- Keeps hands and falling scraps off the gear unit beside a powered roller stand.
- Datum: x = 0 in the rollers' middle plane, y = 0 in the middle of the stand, z = 0 on the floor.
- Side plate: outer face at x = −38.1, M4 threads at y = ±96, z = 219. It is welded and may stand 0.5 mm off. An arch in it, 140 wide and up to z = 181.9, opens on the driven friction wheel, whose nips with the rollers lie at (y ±45, z 163), or at (y ±61, z 139) with the rollers in their outer holes.
- Base: top at z = 15.9, edge at x = −208, M4 threads at x = −193, y = ±96.
- Gear unit: its mounting plate reaches x = −172, and its top z = 187.5. Its motor, 90 mm square about x = −107, z = 138, runs out to y = 270 and needs air; its case starts at y = 140.
- Axle nuts on 39 mm washers at (y ±130, z 253.5) and (y ±177, z 182.8) must stay free for a socket.
- Spatter and knocks; 1,000 a year.

Two fixing faces at different heights, one upright and one flat, call for a Z-shaped sheet: a lip on the side plate, a roof, a wall and a foot on the base. I cut it from 1.21 mm DC01 and make three bends. Two flat ends of 3 mm DC01 are welded in with short stitches. Powder coat protects it.

The roof at z = 212 leaves 23 mm over the gear unit, and the wall at x = −186 leaves 13 beside its mounting plate. The length is set by the axle nuts. At 288 mm the guard ends at y = ±144, 13 short of the outer washers, and the lip's top at z = 226 stays 8 below the upper ones. Both ends are closed, because an open one, 147 x 195 mm, would let a hand through the side plate's arch to the friction wheel's nips, only 83 to 99 mm inside. The ends are 3 mm thick, since a push would bend 1.21 mm aside at their free edges. They stand 4 mm inside the sheet's edges, which leaves a corner for the stitches, and 3 mm off the side plate and the base. Their lower corner at the side plate is cut off by 5 mm, to clear the 5 mm weld along the plate's foot.

The end at y = +140 has a cut-out 100 mm high, 5 mm clear of the motor. It is open toward the side plate, so that the guard slides on past the motor. That alone would leave a slot 24 mm wide between motor and side plate, enough for fingers, so a loose L-shaped tongue of the same 3 mm sheet fills it. The tongue is let down from above once the guard is on, is held by two M4 x 8 screws over the motor, and comes off first. The screws' heads stay 11 mm short of the outer washers. The gaps that remain are too narrow for a finger to reach the nips, and the motor's case stays outside, in the air.

The four holes in lip and foot are 5.5 mm for M4 screws, which takes up the side plate's welding error.

CAD program (OpenSCAD, mm):

```openscad
// Guard. Drawn from the wheels' plane and the floor.

$fn = 96;

BASE_T = 7.94;
UPRIGHT_T = 6.35;
SHEET_T = 1.21;
SHEET_R = 1.2;  // inside bend radius
DECK = 2 * BASE_T;  // top of the base
UPRIGHT_GAP = 63.5;
UPRIGHT_OUT = UPRIGHT_GAP / 2 + UPRIGHT_T;
GUARD_X = -186;
GUARD_TOP = 212;
GUARD_L = 288;
GUARD_LIP = 14;
GUARD_HOLE = 5.5;
GUARD_SCREW_Y = [-96, 96];
GUARD_SCREW_X = GUARD_X - GUARD_LIP / 2;
GUARD_SCREW_Z = GUARD_TOP + GUARD_LIP / 2;
END_T = 3;
END_Y = 140;  // outer faces of the ends, where the motor's case starts
END_GAP = 3;  // to side plate and base
WELD_LEG = 5;  // along the side plate's foot
MOTOR_X = -107;
MOTOR_Z = 138;
MOTOR_ROOM = 100;
TONGUE_X = -140;  // its end over the motor
TONGUE_H = 17;
TONGUE_LAP = 10;  // below the cut-out
TONGUE_SCREW_X = [-130, -80];
TONGUE_HOLE = 4.5;
TONGUE_TAP = 3.3;  // for M4 threads in the end
eps = 0.1;

lip = -UPRIGHT_OUT - SHEET_T;
foot = DECK + SHEET_T;
bend_out = SHEET_R + SHEET_T;  // outside bend radius
end_edge = -UPRIGHT_OUT - END_GAP;

function unit(v) = v / norm(v);

// The arc that rounds the square corner p between its neighbours a and b.
function bend(a, p, b, r) =
    let (u = unit(a - p), v = unit(b - p), c = p + r * (u + v), n = $fn / 4)
    [for (i = [0 : n]) c - r * (v * cos(90 * i / n) + u * sin(90 * i / n))];

function xy(c) = [c[0], c[1]];

// A polygon; a third number above zero rounds that square corner.
module outline(corners) {
    n = len(corners);
    polygon([
        for (i = [0 : n - 1])
            let (c = corners[i])
            each c[2] > 0
                ? bend(xy(corners[(i + n - 1) % n]), xy(c), xy(corners[(i + 1) % n]), c[2])
                : [xy(c)]
    ]);
}

// The section of the sheet, in x and z.
module section() {
    outline([
        [lip, GUARD_TOP + GUARD_LIP, 0],
        [lip, GUARD_TOP, SHEET_R],
        [GUARD_X, GUARD_TOP, bend_out],
        [GUARD_X, foot, SHEET_R],
        [GUARD_X - GUARD_LIP, foot, 0],
        [GUARD_X - GUARD_LIP, DECK, 0],
        [GUARD_X + SHEET_T, DECK, bend_out],
        [GUARD_X + SHEET_T, GUARD_TOP - SHEET_T, SHEET_R],
        [-UPRIGHT_OUT, GUARD_TOP - SHEET_T, bend_out],
        [-UPRIGHT_OUT, GUARD_TOP + GUARD_LIP, 0]
    ]);
}

// An end, in x and z. It bites eps into the sheet, where it is welded.
module end_section() {
    outline([
        [GUARD_X + SHEET_T - eps, DECK + END_GAP, 0],
        [end_edge - WELD_LEG, DECK + END_GAP, 0],
        [end_edge, DECK + END_GAP + WELD_LEG, 0],
        [end_edge, GUARD_TOP - SHEET_T + eps, 0],
        [GUARD_X + SHEET_T - eps, GUARD_TOP - SHEET_T + eps, bend_out]
    ]);
}

module tongue_holes(d) {
    for (x = TONGUE_SCREW_X)
        translate([x, MOTOR_Z + MOTOR_ROOM / 2 + TONGUE_H / 2])
            circle(d = d);
}

// The cut-out is open toward the side plate, so that the guard slides on past the motor.
module motor_end_section() {
    difference() {
        end_section();
        translate([MOTOR_X - MOTOR_ROOM / 2, MOTOR_Z - MOTOR_ROOM / 2])
            square([GUARD_L, MOTOR_ROOM]);
        tongue_holes(TONGUE_TAP);
    }
}

// A loose piece, drawn in its place: it fills the slot between motor and side plate.
module tongue_section() {
    side = MOTOR_X + MOTOR_ROOM / 2;
    low = MOTOR_Z - MOTOR_ROOM / 2 - TONGUE_LAP;
    high = MOTOR_Z + MOTOR_ROOM / 2;
    difference() {
        outline([
            [TONGUE_X, high, 0],
            [side, high, 0],
            [side, low, 0],
            [end_edge, low, 0],
            [end_edge, high + TONGUE_H, 0],
            [TONGUE_X, high + TONGUE_H, 0]
        ]);
        tongue_holes(TONGUE_HOLE);
    }
}

// A flat piece from its section in x and z; y is its face toward +y.
module plate(y) {
    translate([0, y, 0])
        rotate([90, 0, 0])
            linear_extrude(END_T)
                children();
}

module screw_hole() {
    translate([0, 0, -eps])
        cylinder(d = GUARD_HOLE, h = SHEET_T + 2 * eps);
}

module guard() {
    plate(END_T - END_Y) end_section();
    plate(END_Y) motor_end_section();
    plate(END_Y + END_T) tongue_section();
    difference() {
        rotate([90, 0, 0])
            linear_extrude(GUARD_L, center = true)
                section();

        for (y = GUARD_SCREW_Y) {
            translate([GUARD_SCREW_X, y, DECK])
                screw_hole();
            translate([lip, y, GUARD_SCREW_Z])
                rotate([0, 90, 0])
                    screw_hole();
        }
    }
}

guard();
```
